Close the front of a survey drone's pod and house its air-data sensors; 40 are needed a year. Measured from the nose tip, the next pod section begins 135 mm aft, where the pod is 136 mm wide and reaches 63 mm below and 82 mm above the tip. That section's front opening lies 8 mm inside the pod's surface at belly and flanks; at the top it runs out into the hatch's opening. A removable hatch hooks in at the top: its edge runs from 34 mm above the tip at that joint up to the pod's back, 76 mm aft. A 3 mm pitot tube enters at the tip, and 3 mm static tubes end in both flanks 120 mm aft. A satellite receiver, 50 mm across, sits level 102 mm aft with its base 7 mm above the tip; a 24 x 20 x 11 mm pressure sensor hangs just below it, 92 mm aft. Two M12 push buttons with 16 mm rims face down, 70 and 100 mm aft. Cruise at 20 m/s brings only about 250 Pa.

Air pressure over the whole nose comes to about 4 N, so shape and sensor seats decide the part. Sintered PA12 gives the double curve, shelf and ports in one piece, with no mould for 40 a year.

The skin is 1.2 mm. A level shelf 1.5 mm thick carries the receiver on top and the pressure sensor below. Tube bores are 3.3 mm for bonding; in each flank a 1.5 mm port leads into the bore, so only a small hole breaks the surface. Each button has a flat 17 mm recess and 3.5 mm of material between rim and nut, square to its own tilted axis.

At the joint, a 4 mm spigot enters the next section with 0.15 mm of glue gap per side. The hatch lies on a ledge set into the skin, and a bridge under it closes the joint's flange where the opening would cut it.

The model, in CadQuery:

```python
"""Nose cap. x runs across the pod, y aft from the nose tip, z up; the tip lies at z = 197."""

from math import cos, hypot, pi, sin, sqrt
import cadquery as cq

POD_SKIN = 1.2
END_RIB = 1.5
BOND = 0.3  # play on the diameter of bonded printed fits
POD_ROWS = [(0, 3, 194, 200), (8, 12, 186, 209), (25, 25, 174, 224), (60, 43, 156, 248), (110, 61, 139, 270),
            (180, 78, 127, 293), (260, 89, 121, 309), (350, 95, 120, 316), (440, 96, 120, 318), (530, 96, 122, 317),
            (620, 91, 128, 310), (700, 82, 141, 299), (780, 64, 161, 281), (850, 38, 184, 258)]
POD_FULLNESS, POD_END = 2.3, POD_ROWS[-1][0]
NOSE_SEAM = 135
FLANGE, SPIGOT = 8, 4
HATCH_FRONT = [(55, 270), (76, 255), (101, 237), (122, 231)]  # y, z of the hatch's rim
HATCH_GAP = 0.7
HATCH_LEDGE = 7
NOSE_Z = 197
SHELF_Z = 204
GNSS_Y = 102
STATIC_Y = 120
STATIC_Z = 199.5
STATIC_HOLE = 1.5
AIR_TUBE = 3
BUTTON_SPOTS, BUTTON_D = ((70, 20), (100, 16)), 12  # y and tilt of the arming and stop buttons, between the rotors' discs
X, Y, Z = cq.Vector(1, 0, 0), cq.Vector(0, 1, 0), cq.Vector(0, 0, 1)
WIDE = (-2000, 2000)


def block(x, y, z):
    """A box between two x, two y and two z."""
    return (cq.Workplane("XY")
            .box(x[1] - x[0], y[1] - y[0], z[1] - z[0], centered=False)
            .translate((x[0], y[0], z[0])))


def pin(start, way, d, length):
    """A pin, boss or hole from its start."""
    return cq.Solid.makeCylinder(d / 2, length, cq.Vector(*start), way)


def pod_size(y):
    """Half width, belly and back at y, on smooth curves through the rows."""
    us, u = [sqrt(row[0] + 1) for row in POD_ROWS], sqrt(y + 1)
    k = max(i for i in range(len(us) - 1) if i == 0 or us[i] <= u)
    step = us[k + 1] - us[k]
    t = (u - us[k]) / step

    def rate(i, column):
        a, b = max(i - 1, 0), min(i + 1, len(us) - 1)
        return (POD_ROWS[b][column] - POD_ROWS[a][column]) / (us[b] - us[a])

    return [(1 + 2 * t) * (1 - t) ** 2 * POD_ROWS[k][c] + t * (1 - t) ** 2 * step * rate(k, c)
            + t * t * (3 - 2 * t) * POD_ROWS[k + 1][c] + t * t * (t - 1) * step * rate(k + 1, c) for c in (1, 2, 3)]


def pod_outline(y, inset=0.0):
    """The pod's section at y, inset under the skin."""
    here, next_to = pod_size(y), pod_size(y + 0.5)
    half, belly, back = (a + way * inset * hypot(1, 2 * (b - a)) for a, b, way in zip(here, next_to, (-1, 1, -1)))
    points = []
    for k in range(24):
        across, down = sin(k * pi / 12), cos(k * pi / 12)
        swell = (abs(across) ** POD_FULLNESS + abs(down) ** POD_FULLNESS) ** (-1 / POD_FULLNESS)
        points.append(cq.Vector(half * swell * across, y, (back + belly) / 2 - (back - belly) / 2 * swell * down))
    return cq.Wire.assembleEdges([cq.Edge.makeSpline(points, periodic=True, parameters=list(range(25)))])


def pod_body(inset=0.0):
    """The pod's skin, or the surface that lies inset under it."""
    first = 8 if inset > 0 else 0
    ys = [y for y in (0, 3, 8, 15, 25, 40, 60, 85, 115, 150) if y >= first] + list(range(190, POD_END + 1, 44))
    return cq.Workplane(obj=cq.Solid.makeLoft([pod_outline(y, inset) for y in ys]))


def pod_plug(y, inset, span):
    """The section at y as a prism over span."""
    face = cq.Face.makeFromWires(pod_outline(y, inset))
    plug = cq.Solid.extrudeLinear(face, Y * (span[1] - span[0]))
    return cq.Workplane(obj=plug.moved(cq.Location(cq.Vector(0, span[0] - y, 0))))


def hatch_zone(grow=0.0):
    """All that lies above the front of the hatch's rim, grown outward."""
    edge = cq.Edge.makeSpline([cq.Vector(0, *p) for p in HATCH_FRONT], tangents=(cq.Vector(0, 1, -0.7), Y))
    points = [edge.positionAt(k / 8) - X.cross(edge.tangentAt(k / 8)) * grow for k in range(9)]
    front = [(p.y, p.z) for p in points]
    return (cq.Workplane("YZ")
            .spline(front)
            .lineTo(200, front[-1][1])
            .lineTo(200, 380)
            .lineTo(front[0][0], 380)
            .close()
            .extrude(120, both=True))


STATIC_X = pod_size(STATIC_Y)[0] - 2.5  # outer end of a static tube, under the skin
BUTTONS = [cq.Location(cq.Vector(0, y, pod_size(y)[1]), X, 180 - tilt) * cq.Location(cq.Vector(0, 0, -1.5))
           for y, tilt in BUTTON_SPOTS]  # their seats; z points outward

# the room inside, less the hatch's ledge, the shelf and the bosses
ledge = hatch_zone(HATCH_LEDGE).cut(pod_body(POD_SKIN + 1.6))
room = (pod_body(POD_SKIN)
        .intersect(block(WIDE, (0, NOSE_SEAM - END_RIB), WIDE))
        .cut(ledge)
        .cut(block(WIDE, (GNSS_Y - 28, NOSE_SEAM - 8), (SHELF_Z - END_RIB, SHELF_Z))))
for button in BUTTONS:
    room = room.cut(cq.Workplane(obj=pin((0, 0, -3.5), Z, BUTTON_D + 9, 10).moved(button)))
for side in (1, -1):
    room = room.cut(cq.Workplane(obj=pin((side * (STATIC_X - 8), STATIC_Y, STATIC_Z + 0.5), X * side, AIR_TUBE + 4, 20)))

# the shell, with the hatch's opening and the ledge that it lies on
rebate = hatch_zone(HATCH_GAP).cut(pod_body(POD_SKIN + 0.3))
cap = (pod_body()
       .intersect(block(WIDE, (-1, NOSE_SEAM), WIDE))
       .cut(room)
       .cut(hatch_zone(-HATCH_LEDGE))
       .cut(rebate))

# the flange at the seam, its spigot and its opening
cap = (cap
       .union(pod_plug(NOSE_SEAM, FLANGE + BOND / 2, (NOSE_SEAM - END_RIB, NOSE_SEAM + SPIGOT)))
       .cut(pod_plug(NOSE_SEAM, FLANGE + END_RIB, (NOSE_SEAM - END_RIB - 1, NOSE_SEAM + SPIGOT + 1))))

rim = HATCH_FRONT[-1][1]
tie = (pod_body(POD_SKIN + 0.8)  # closes the flange under the hatch
       .intersect(block(WIDE, (NOSE_SEAM - 4, NOSE_SEAM), (rim - 6, rim + HATCH_LEDGE - 1))))
cap = cap.union(tie).cut(block(WIDE, (NOSE_SEAM - 5, NOSE_SEAM + 9), (rim + HATCH_LEDGE - 2, 400)))

cap = cap.cut(cq.Workplane(obj=pin((0, -1, NOSE_Z), Y, AIR_TUBE + BOND, 12)))  # pitot port
for side in (1, -1):
    start = (side * STATIC_X, STATIC_Y, STATIC_Z)
    cap = (cap
           .cut(cq.Workplane(obj=pin(start, X * -side, AIR_TUBE + BOND, 9)))
           .cut(cq.Workplane(obj=pin(start, X * side, STATIC_HOLE, 5))))
for button in BUTTONS:
    cap = (cap
           .cut(cq.Workplane(obj=pin((0, 0, 0), Z, BUTTON_D + 5, 5).moved(button)))
           .cut(cq.Workplane(obj=pin((0, 0, 0), Z * -1, BUTTON_D + 0.2, 5).moved(button))))

result = cap
```
